The electronics of a desktop mill sit in a sheet box on the outside of its rear wall, and this lid closes the box's upright face. That face is 104 wide and 206 high, with bent edges that take 3 on each side. It has an opening of 80 x 176, through which plugs and fuse are serviced, and M3 threads 40 to each side of the middle and 94 above and below it. The lid must let warm air out and keep fingers away from the board. The place is dry and away from the chips. 200 lids a year.

A flat plate is enough, since the box's face supports it all round the opening. I make it 98 x 200, which just covers the flat between the bent edges and overlaps the opening by 9 at the sides and 12 at top and bottom.

It is laser cut from 304, 1.5 thick, and needs no folding. That is stiff enough between four screws and needs no paint. The screw holes are 3.4, so the pressed-in threads may be a little off.

Air must enter low and leave high. Three rows of eleven upright slots, each 26 x 3, give about 2,500 mm² of opening, with one row near the bottom and one near the top. At 3 wide they stop a finger. The laser cuts them in the same pass as the outline, so the venting needs no tool. All slots lie within the opening behind, so none is blocked by the box.

The part in build123d (millimetres):

```python
"""Box lid."""

from build123d import *

CORNER_R = 3.5
CLEAR = {3: 3.4, 4: 4.5, 5: 5.5, 6: 6.6}  # clearance holes
BOX_W = 104
BOX_H = 206
BOX_T = 1.5
LID_SCREWS = [(i * 40, k * 94) for i in (-1, 1) for k in (-1, 1)]
VENT_L = 26
VENT_W = 3
VENT_PITCH = 7
VENT_AT = (-68, 18, 68)

with BuildPart() as lid:
    with BuildSketch():
        RectangleRounded(BOX_W - 4 * BOX_T, BOX_H - 4 * BOX_T, CORNER_R)
        with Locations(*LID_SCREWS):
            Circle(CLEAR[3] / 2, mode=Mode.SUBTRACT)
        with Locations(*[(0, y) for y in VENT_AT]):
            with GridLocations(VENT_PITCH, 0, 11, 1):
                SlotOverall(VENT_L, VENT_W, rotation=90, mode=Mode.SUBTRACT)
    extrude(amount=BOX_T)

result = lid.part
```
